When a solenoid's armature lands on its pole, leftover magnetism can hold it there after the current has gone. A spacer between the two prevents this.

- It sits on a 4.02 mm tenon, between the armature's flat face and a 7.5 mm rod shoulder, and must not fall off.
- The pole's face has an 8.5 mm hole for the rod and lies in an 18 mm recess. The spacer lands on this face.
- Two 1.6 mm oil holes open in the armature's face, 5.75 mm from the axis. They must stay open.
- At least 0.8 mm must remain between armature and pole.
- Landing load 60 N, repeated, in hydraulic oil.
- 3,000 a year.

The spacer has to be non-magnetic and take repeated landings, which a flat brass washer does. It is laser-cut from 1 mm C260 sheet: the sheet's thickness sets the gap, and no face needs machining.

The outside diameter is caught between two holes. It must overlap the pole's 8.5 mm hole, yet leave free the oil holes, whose inner edges lie 4.95 mm from the axis. At 10 mm it covers 0.05 mm of them, or 0.14 mm when it shifts on the tenon, and lands on a ring 0.75 mm wide. That ring has 21.8 mm², so 60 N presses with 2.8 MPa.

The 4.2 mm bore slips over the tenon but not over the rod's shoulder, which keeps the washer captive without a fastening.

The model, in OpenSCAD:

```openscad
// Anti stick washer.

$fn = 96;

shim_d = 10;
shim_bore = 4.2;
shim_t = 1;

eps = 0.01;

difference() {
    cylinder(d = shim_d, h = shim_t);
    translate([0, 0, -eps])
        cylinder(d = shim_bore, h = shim_t + 2 * eps);
}
```
